Two terminals in the front of an induction heater each clamp one leg of a changeable copper coil and pass it 150 A at about 36 kHz. One part should serve both places, the second turned 180° about the head's axis: 6,000 a year.

Distances run back from the front face, radii from the axis. The leg is 3 to 4 mm thick, lies 8.5 mm off the axis and enters 28.5 mm. An M5 thumbscrew presses it at 19 mm back with 500 N. The surrounding sleeve has a bore of radius 23.3 and a flat seat at 22.8 that leans outward 0.6° to the rear, between cheeks 8.2 mm apart at the front. M2.5 screws come through the seat at 26.5 and 35.5 mm. In front, an M2.5 screw holds a cover disc, 10.4 mm off the axis and 42° from the plane between the terminals. At the rear, 42 mm back, a bus bar takes an M4 screw at the same radius and angle, on the same side of the head for both terminals. A 1.5 mm insulating sheet separates the pair. Fan air flows past.

Current, clamping and cooling in one piece suit an aluminium extrusion: the fins cost nothing extra, and a milled copper block would cost far more. It is sawn to 42 mm, drilled and tapped in a jig, and nickel plated, because bare aluminium would oxidise against the copper legs.

The section is half a round of radius 14, cut 1 mm off the axis to leave room for the sheet. Six fins, 1.8 mm thick, reach radius 22.5 and clear the sleeve by 0.8 mm. An 8 mm rib rises to the seat, and its top is milled to the 0.6° lean.

The leg's bore is 4.2 mm, 29.5 mm deep and countersunk to 6.5 mm to lead it in. The rib gives the M5 thread about 12 mm of depth above the leg's bore, which suits soft metal that is screwed often. The rear has two M4 threads, one each side. Only one is used, but with both the part works either way up.

The part in build123d (millimetres):

```python
"""Terminal. x runs back along the head's axis, with the front face at x = 6.5; z runs from the axis toward the seat."""

from math import cos, radians, sin
from build123d import *

UP = (Align.CENTER, Align.CENTER, Align.MIN)
SIDES = (1, -1)
NOSE_DRAFT = 0.6
NOSE_PLATE = 4
SEAT_Z = 22.8
THUMB_X = 25.5
TERMINAL_SCREWS = (33, 42)
TERMINAL_L, TERMINAL_R, FIN_R, FIN_T, FIN_ANGLES, TERMINAL_RIB, RIB_TOP = 42, 14, 22.5, 1.8, (12, 32, 52), 8, SEAT_Z + 0.7
TERMINAL_GAP, BORE_Z, BORE_D = 2, 8.5, 4.2
FACE_T = 2.5
PORT_R, PORT_ANGLE = 10.4, 42  # the face plate's and the bus bars' screws stand at the ports
TERMINAL_X, BORE_DEPTH, BORE_MOUTH = NOSE_PLATE + FACE_T, 29.5, 6.5
TERMINAL_END = TERMINAL_X + TERMINAL_L
PORT = (PORT_R * cos(radians(PORT_ANGLE)), PORT_R * sin(radians(PORT_ANGLE)))
TERMINAL_HOLES = [((THUMB_X, 0, RIB_TOP), (0, 0, -1), 4.2, 15.7, 5, 14.4), ((TERMINAL_X, 0, BORE_Z), (1, 0, 0), BORE_D, BORE_DEPTH, 0, 0),
                  ((TERMINAL_X, *PORT), (1, 0, 0), 2.05, 9, 2.5, 7), *[((x, 0, RIB_TOP), (0, 0, -1), 2.05, 8.5, 2.5, 6.5) for x in TERMINAL_SCREWS],
                  *[((TERMINAL_END, s * PORT[0], PORT[1]), (-1, 0, 0), 3.3, 14, 4, 11) for s in SIDES]]


def terminal_section():
    with BuildSketch(mode=Mode.PRIVATE) as section:
        Circle(TERMINAL_R)
        Rectangle(TERMINAL_RIB, 2 * RIB_TOP)
        for angle in FIN_ANGLES:
            for s in SIDES:
                Rectangle(2 * FIN_R, FIN_T, rotation=s * angle)
        split(bisect_by=Plane((0, TERMINAL_GAP / 2), z_dir=(0, 1, 0)))
    return section.sketch


with BuildPart() as terminal:
    extrude(Plane.YZ.offset(TERMINAL_X) * terminal_section(), TERMINAL_L, dir=(1, 0, 0))
    split(bisect_by=Plane((NOSE_PLATE, 0, SEAT_Z)).rotated((0, -NOSE_DRAFT, 0)), keep=Keep.BOTTOM)
    for at, along, d, depth, thread, thread_depth in TERMINAL_HOLES:
        with Locations(Plane(at, z_dir=along)):
            Cylinder(d / 2, depth, align=UP, mode=Mode.SUBTRACT)
            if thread:
                Cylinder(thread / 2, thread_depth, align=UP, mode=Mode.SUBTRACT)
    with Locations(Plane((TERMINAL_X, 0, BORE_Z), z_dir=(-1, 0, 0))):
        CounterSinkHole(BORE_D / 2, BORE_MOUTH / 2, BORE_D, 90)

result = terminal.part
```
